A pool cleaner's pump motor runs upright in an oil-filled plastic can. This cap shuts the can, centres the shaft and hangs the motor from the body. Heights are from the tips of the body's posts, up positive.

- Four posts at (±34, ±34) take 3.5 mm screws from below.
- The can has a 66 mm bore and an O-ring, 70 × 2.5 mm, in a groove in its flange. Four 3.5 mm screws on a 43 mm radius, the first at 20° and the others at 90° steps, enter the can from above.
- A 608 bearing (8 × 22 × 7 mm) sits from -6 to +1.
- A shaft seal of 8 × 19 × 7 mm goes above it, fitted from outside.
- The shaft's thrust is about 18 N downward. The shaft and all that turns with it weigh about 3 N. A wave washer under the shaft's lower bearing pushes up with 25 N.
- At its rated torque the motor takes 91 W and delivers 73 W. Its heat must reach the water that flows past. The stator is glued into the can over a height of 30 mm, where the wall is 2.7 mm of PBT-GF30. Above the oil stay 20 cm³ of air.
- Chlorinated and salted water; 20,000 a year.

The can's wall behind the stator, 64 cm² at 0.27 W/m K, passes all 18 W of loss with about 28 K. The cap needn't carry most of it, and with air above the oil it couldn't be relied on to. In metal it still takes heat from splashed oil, the bearing and the seal, and keeps its turned seats true. At 20,000 a year die-cast aluminium A380 suits its ears and nose. The flange is 4 mm thick, with an ear at each of the eight screws.

A 6 mm spigot centres the cap in the can's bore. Spigot, flange face and bearing seat are turned in one chucking, so the shaft runs true to the can. Thrust and weight pull the bearing down from its shoulder with 21 N; the wave washer's 25 N keep it there, and retaining compound holds its outer ring in the seat. Above the bearing's shoulder a nose 12 mm high, which narrows from 27.8 to 26.4 mm across, holds the seal, with a 16 mm passage between the two.

Bare A380 would corrode in salt water. Powder coat covers the wet outside and runs in under the O-ring. The seal's seat stays bare for its fit, and the seal's rubber rim covers it. All eight screw holes are plain, 4 mm wide at the least, because a tapped thread could not be coated. A deep scratch remains the weak spot.

The part in CadQuery (millimetres):

```python
"""Motor cap. It helps to cool the motor. Its powder coat runs in under the O-ring and down the chamfer of the seal's seat; the seal's rubber rim covers the bare seat,
and no screw is threaded into it, so no bare metal is wet."""

from math import atan2, cos, hypot, pi, radians, sin, sqrt
import cadquery as cq

small_hole = 3.9
outlet_post = 34
pump_z, cap_t, cap_flange_d = 176, 4, 80
can_bore = 66
can_screw_r = 43
can_screw_angle = 20
cap_spigot_l = 6
bearing_d, bearing_w, seal_d, seal_w = 22, 7, 19, 7  # ISO 15 608; DIN 3760 8 x 19 x 7
bearing_seat_d = 22.02  # G7: the bearings are pressed on their shafts first, and slide into their seats
top_bearing_z = 170
nose_d = 29
nose_h = 12
nose_bore = 16


def turned(*points):
    """A solid of revolution about Z, through (radius, z) points."""
    return cq.Workplane("XZ").polyline(points).close().revolve(360, (0, 0, 0), (0, 1, 0))


posts = [(x, y) for x in (-outlet_post, outlet_post) for y in (-outlet_post, outlet_post)]
can_screws = [(can_screw_r * cos(a), can_screw_r * sin(a)) for a in (radians(can_screw_angle + 90 * k) for k in range(4))]
cap_seat = top_bearing_z - pump_z
cap_spigot_r = can_bore / 2 - 0.03
cap_shoulder, cap_seal = cap_seat + bearing_w, nose_h - seal_w


def turn(angle, u, v):
    """The point (u, v), turned about the origin."""
    return u * cos(angle) - v * sin(angle), u * sin(angle) + v * cos(angle)


def lobed(points, r):
    """The outline of a round flange with an ear at each point."""
    rim = cap_flange_d / 2
    root = sqrt(rim**2 - r**2)  # where an ear's sides meet the rim
    ears = sorted((atan2(y, x), hypot(x, y)) for x, y in points)
    following = [angle for angle, _ in ears[1:]] + [ears[0][0] + 2 * pi]
    outline = cq.Workplane("XY", origin=(0, 0, -cap_t)).moveTo(*turn(ears[0][0], root, -r))
    for (angle, reach), after in zip(ears, following):
        outline = (
            outline.lineTo(*turn(angle, reach, -r))
            .threePointArc(turn(angle, reach + r, 0), turn(angle, reach, r))
            .lineTo(*turn(angle, root, r))
            .threePointArc(turn((angle + after) / 2, rim, 0), turn(after, root, -r))
        )
    return outline.close()


# z = 0 is the top face of the flange
low, nose = -cap_t - cap_spigot_l, nose_d / 2
bearing, seal = bearing_seat_d / 2, seal_d / 2
bearing_mouth, seal_mouth = (bearing_d + 1) / 2, (seal_d + 1) / 2

flange = lobed(posts + can_screws, 5.5).extrude(cap_t, taper=3)

seal_nose = turned(
    (0, 0), (0, nose_h), (nose - 1.3, nose_h), (nose - 0.6, 1.2), (nose + 0.6, 0)
).edges(">Z").fillet(1)

bearing_boss = turned(
    (0, -cap_t), (0, cap_seat), (nose - 0.2, cap_seat), (nose, -cap_t - 0.8), (nose + 0.8, -cap_t)
)

spigot = turned(
    (cap_spigot_r - 4.6, -cap_t),
    (cap_spigot_r - 3.6, -cap_t - 1),
    (cap_spigot_r - 3.2, low),
    (cap_spigot_r - 0.6, low),
    (cap_spigot_r, low + 1),
    (cap_spigot_r, -cap_t),
)

# the bearing's seat, the nose's bore and the seal's seat, with chamfered mouths
bore = turned(
    (0, cap_seat),
    (bearing_mouth, cap_seat),
    (bearing, cap_seat + bearing_mouth - bearing),
    (bearing, cap_shoulder),
    (nose_bore / 2, cap_shoulder),
    (nose_bore / 2, cap_seal),
    (seal, cap_seal),
    (seal, nose_h - 0.5),
    (seal_mouth, nose_h),
    (0, nose_h),
)

# drafted screw holes
holes = (
    cq.Workplane("XY")
    .workplane(offset=-cap_t - 0.5)
    .pushPoints(posts + can_screws)
    .circle((small_hole + 0.6) / 2)
    .extrude(cap_t + 0.5, taper=3)
)

result = flange.union(seal_nose).union(bearing_boss).union(spigot).cut(bore).cut(holes)
```
